Loose cables, 4 mm thick as a bundle, pass through the middle of a robot's wrist joint and twist by up to a full turn either way. This tube keeps them off the motor shaft, which spins round it at 3,000 rpm with a 16.5 mm bore. Heights are from the outer face of the joint's output flange, whose 15 mm bore is 14 mm long and turns the tube. At the far end a circuit board begins at height 89, with a 14.02 mm plain bush through its 1.6 mm. A magnet ring, 14 mm bore and 4.5 mm high, with an M3 grub screw through its hub, must turn with the tube 1 mm short of the board's sensor, whose face is at height 88.1. Fifteen tubes a year.

The tube does three jobs: it guards the cables, turns the magnet ring, and sets that ring's distance from the sensor. All depend on lengths along one axis, so it is turned in one piece. Stainless 303 cuts cleanly at a 1 mm wall and hardly disturbs the magnet.

A 19 mm head, 2 mm thick, stops it on the flange. Behind the head, 13 mm of length is 15.03 mm across and presses into the bore. The body then drops to 14.8 mm, which leaves 0.85 mm all round inside the spinning shaft.

At height 82.6 a 0.4 mm shoulder seats the magnet ring: 82.6 + 4.5 + 1 = 88.1. From there a 13.96 mm journal carries the ring, which its grub screw holds, and runs in the board's bush, ending 1 mm beyond the board.

The bore is 12 mm, three times the bundle, so the cores can twist. Both mouths are chamfered to spare them.

CAD program (FreeCAD, mm):

```python
"""Small cable tube. z = 0 lies 6 mm from the flange's outer face, towards the board: height = z + 6."""

import FreeCAD as App
import Part
from FreeCAD import Vector

PCB_T = 1.6
gear_l = 19
gear_set = 14
plate = 6
lid_end = 58
tube_d = 14
posts = 25
OUTPUT_RING_H = 4.5
SENSOR_H = 0.9
SENSOR_GAP = 1
SLIP = 0.04
cup_z = gear_l - gear_set
board_z = lid_end + posts
output_ring_z = board_z - SENSOR_H - SENSOR_GAP - OUTPUT_RING_H


def outline(points):
    """A face in the XZ plane through (x, z) or (x, z, size); a size chamfers that corner."""
    corners = [Vector(p[0], 0, p[1]) for p in points]
    profile = []
    for i, p in enumerate(points):
        corner = corners[i]
        if len(p) == 3:
            for other in (corners[i - 1], corners[(i + 1) % len(corners)]):
                direction = (other - corner).normalize()
                profile.append(corner + direction * p[2])
        else:
            profile.append(corner)
    return Part.Face(Part.makePolygon(profile + [profile[0]]))


def turned(points):
    """Revolves (r, z) or (r, z, chamfer) about z."""
    return outline(points).revolve(Vector(0, 0, 0), Vector(0, 0, 1), 360)


bore = tube_d / 2 - 1
journal = (tube_d - SLIP) / 2
body = tube_d / 2 + 0.4
seat = (tube_d + 1.03) / 2
end = board_z + PCB_T + 1

result = turned([
    (bore, -plate - 2, 1.2),
    (seat + 2, -plate - 2, 0.3),
    (seat + 2, -plate),
    (seat, -plate),
    (seat, cup_z + 2),
    (body, cup_z + 3),
    (body, output_ring_z),
    (journal, output_ring_z),
    (journal, end, 0.3),
    (bore, end, 0.4),
])
Part.show(result)
```
